A robot's lifting belt ends in a clamp that stands on a flat tab. To tighten the belt, a jack screw raises the clamp off the tab. We need the piece that then fills the gap, so that the clamp can be screwed down hard.

Datum: the jack screw's axis, at the middle of the clamp's foot.

- Clamp's foot: 54 mm along x, 19 mm along y; stay within it.
- Tab under the foot: from x = -26 to x = +24, with its free edge at y = +6.5; toward -y it runs on past the foot.
- Jack screw: M5, at x = 0.
- Two M6 clamping screws pass through the gap at x = -12 and +12, all on y = 0.
- Gap at the nominal belt length: 2 mm.
- It must go in from the +x side with all three screws in place.
- Load: up to 1,050 N of belt pull, plus the clamping force of both M6 screws, all in compression.
- Indoors, with oil mist.
- 120 a year.

All three screws stand in one row along the way in, so a single slot, open at the leading end, passes them all. It is 6.6 mm wide, which clears M6, and its round end is centred on x = +12. The shim stops there against that screw, in its right place.

The plate is 50 x 15 mm, 2 mm inside the clamp's foot on every side, with 2 mm corners. Each leg beside the slot is 4.2 mm wide, and 9.7 mm of solid plate behind the slot joins them.

About 425 mm² lies on the tab and bears the load. The belt's 1,050 N makes 2.5 MPa. Two M6 screws at roughly 9 kN each add 42 MPa, which DC01 sheet carries without yielding. Sheet of 2 mm fills the nominal gap as it comes, so the part is only laser cut, then zinc plated against rust.

One thickness is not enough, though, as the real gap varies with each belt's length. The belt is 1.56 m long and stretches only about 0.6 mm at its set tension of 400 N, so in a gap of 2.5 mm a 2 mm shim would lose most of that tension when the clamp is screwed down. The part is therefore a set of six shims with the same outline, 2, 1, 0.5, 0.2, 0.2 and 0.1 mm thick, which make up any gap to 4 mm in steps of 0.1 mm. Those that fill the gap go in together, the thin ones lying on the thickest. Sheet of 2 mm may itself be about 0.1 mm off, which is worth some 67 N, so the stack is measured with a calliper and not added up from the nominal sizes. The nearest step is then within 0.05 mm of the gap, which moves the tension by about 33 N at most.

The 0.1 and 0.2 mm shims are cut from stainless shim stock and stay bare, as 5 µm of zinc on each side would make the thinnest a tenth thicker. The model builds the 2 mm shim. The other five have the same outline, and the program lists their thicknesses.

The model, in build123d:

```python
"""Belt shim: the thickest of a set."""

from build123d import *

CUT = Mode.SUBTRACT
SHEET_T = 2
IDLER_D = 60
IDLER_Y = -500
MAST_Y = (-615, -555)
ANCHOR_SIZE = (54, 70)
BELT_T = 2
CLEARANCE = {3: 3.4, 4: 4.5, 5: 5.5, 6: 6.6, 8: 9, 10: 11}
LIFT_BELT_BACK = IDLER_Y - IDLER_D / 2
LIFT_BELT_FACE = LIFT_BELT_BACK - BELT_T
ANCHOR_T = LIFT_BELT_FACE - MAST_Y[1] - 4
ANCHOR_BOLTS = 24
SHIMS_T = (SHEET_T, 1, 0.5, 0.2, 0.2, 0.1)  # the set, all of one outline: they make up any gap to 4, in steps of 0.1

with BuildPart() as p:
    with BuildSketch():
        RectangleRounded(ANCHOR_SIZE[0] - 4, ANCHOR_T - 4, 2)
        with Locations(((ANCHOR_BOLTS - ANCHOR_SIZE[0]) / 2, 0)):
            SlotCenterToCenter(ANCHOR_SIZE[0], CLEARANCE[6], mode=CUT)
    extrude(amount=SHIMS_T[0])  # the others differ only here

result = p.part
```
